A sprung drive wheel hangs on an arm that swings about a pin lying along the direction of travel. This part holds that pin on the vehicle's floor plate. We need 400 a year.

Datum: the point on the plate's top face below the middle of the pin; y runs along the pin, z up.
- Pin: 9.96 mm diameter, axis at z 21.3. Its retaining clips' inner faces are 78.8 mm apart.
- Arm: 72 mm wide over its bush flanges, underside at z 7.3, swinging ±2.9°.
- Floor plate: 5.5 mm holes at y ±17 and 4.2 mm holes at y ±28, all at x 0.
- Another such pin lies 44 mm away in x, so stay within 22 mm of yours.

The wheel pulls with up to 144 N along y, either way, at floor level 158 mm out from the pin. The pin also sees up to 170 N vertically. The wheel must stay square to the vehicle. Dry, indoors.

A U of 2.66 mm S235, laser cut and folded, gives the pin two supports as far apart as the clips allow: 78 mm outside and 72.7 mm inside. The arm keeps 0.7 mm of end play.

The 144 N pull presses one leg outward, 18.7 mm above the U's floor. Over the 32 mm width that is 144 × 18.7/(32 × 2.66²/6) = 71 MPa.

The same pull tries to turn the bracket with 22.8 N m. Screws in clearance holes would let it creep, so two 4 mm dowels, 56 mm apart, take 406 N each. That presses on the sheet with 38 MPa. In the plate's 4.2 mm holes they have 0.1 mm of play all round, so the bracket, and the wheel with it, can still turn by 0.1/28 rad, or 0.2°, either way. So the part as drawn doesn't keep the wheel square. The dowels must give way to 5 mm spring pins: with the wheel set square and the screws tight, both dowel holes are drilled out to 5 mm through plate and bracket together, and the pins driven in from below.

The arm covers the top, so the screws come from below into pressed-in M5 nuts. These stand 2 mm high and leave 2.7 mm under the arm.

The pin's holes are reamed in line after folding, and the dowel holes after them, so bend errors don't tilt the wheel.

The model, in CadQuery:

```python
"""Pivot bracket. The pin runs along y."""

import cadquery as cq

T_PLATE, R_PLATE = 2.66, 3
CLINCH = {3: (4.2, 6.3, 1.5), 4: (5.4, 7.9, 2), 5: (6.4, 8.7, 2)}  # hole, body diameter, body height
CLEARANCE = 15  # from the ground to the floor plate's underside
FLOOR_Z = CLEARANCE + T_PLATE
PIVOT_Z = 39
PIN_D = 10
BRACKET_W, BRACKET_L, BRACKET_R = 78, 32, 10
BRACKET_SCREW_Y, BRACKET_DOWEL_Y, DOWEL_D = 17, 28, 4
DOWEL_TIGHT = 0.03


def channel(width, height, thickness, radius, length):
    """A U that stands on its back."""
    outside = (
        cq.Workplane("XY")
        .box(length, width, height, centered=(True, True, False))
        .edges("|X and <Z")
        .fillet(radius + thickness)
    )
    inside = (
        cq.Workplane("XY", origin=(0, 0, thickness))
        .box(length, width - 2 * thickness, height, centered=(True, True, False))
        .edges("|X and <Z")
        .fillet(radius)
    )
    return outside.cut(inside)


pin = PIVOT_Z - FLOOR_Z
bracket = (
    channel(BRACKET_W, pin + BRACKET_R, T_PLATE, R_PLATE, BRACKET_L)
    .edges("|Y and >Z")
    .fillet(BRACKET_R)
    .faces(">Y")
    .workplane(origin=(0, 0, pin))
    .hole(PIN_D)
    .faces("<Z")
    .workplane(origin=(0, 0, 0))
    .pushPoints([(0, -BRACKET_SCREW_Y), (0, BRACKET_SCREW_Y)])
    .hole(CLINCH[5][0])
    .faces("<Z")
    .workplane(origin=(0, 0, 0))
    .pushPoints([(0, -BRACKET_DOWEL_Y), (0, BRACKET_DOWEL_Y)])
    .hole(DOWEL_D - DOWEL_TIGHT)
)

result = bracket
```
